A triac in a blower's handle gives off about 2 W and needs cooling. The datum is the screw hole in its tab, on the circuit board's upper face; x runs away from the triac's legs, z up from the board.

The cooler lies between board and tab, and one M3 screw through the hole holds all three. The insulated tab and body are 10 mm wide and start at x = −12.9 mm, where the live legs come out. A post begins at x = 12.5 mm. The board is 15 mm wide here, and the handle leaves 14 mm of height above it.

Cooling air flows along x. Two motor leads of 2 mm diameter must run the same way, 10.5 mm above the board and 2.8 mm either side of the middle, without chafing on the handle. Make it for 100,000 tools a year.

Air and leads both run along x, so an open channel suits them: it cools on both faces and guides the leads between its sides. I stamp it from 1 mm aluminium 1050-H14, which conducts well and bends easily. At this volume a progressive die pierces, bends and parts it.

The channel is 14.2 mm wide, 12.5 mm high and 24 mm long, so it stays on the board and about 1 mm short of the post. It begins 0.4 mm beyond the start of the triac's body, clear of the live legs. About 13 cm² lies open to the air for the 2 W. The temperature still has to be measured.

Both bends have an inner radius of 1 mm, one thickness, which the soft sheet takes without cracking. The 3.2 mm hole clears the M3 screw.

The die leaves sharp edges, and the leads could shake against them and wear through. So I have every part tumbled after stamping, which deburrs all its edges and rounds them by at least 0.1 mm. The model leaves out this small rounding.

The part in CadQuery (millimetres):

```python
"""Heat sink. x = 0 is at the triac's outer legs; the brief's datum, the screw hole, is at x = 16.66."""

import cadquery as cq

TAB_HOLE = 16.66
SINK_T, SINK_FROM, SINK_L, SINK_W, SINK_H = 1, 4.2, 24, 14.2, 12.5

# A channel between the triac's tab and the board, along the air that the motor draws through the handle
# Tumbled after stamping, for the leads' sake: every edge deburred and rounded by at least 0.1, which isn't drawn
section = cq.Workplane("YZ", origin=(SINK_FROM, 0, 0))
inside = (
    section.center(0, SINK_T + SINK_H / 2)
    .rect(SINK_W - 2 * SINK_T, SINK_H)
    .extrude(SINK_L)
    .edges("|X and <Z")
    .fillet(SINK_T)
)
tab_hole = cq.Workplane("XY").center(TAB_HOLE, 0).circle(3.2 / 2).extrude(SINK_T)

sink = (
    cq.Workplane("YZ", origin=(SINK_FROM, 0, 0))
    .center(0, SINK_H / 2)
    .rect(SINK_W, SINK_H)
    .extrude(SINK_L)
    .edges("|X and <Z")
    .fillet(2 * SINK_T)
    .cut(inside)
    .cut(tab_hole)
)

result = sink
```
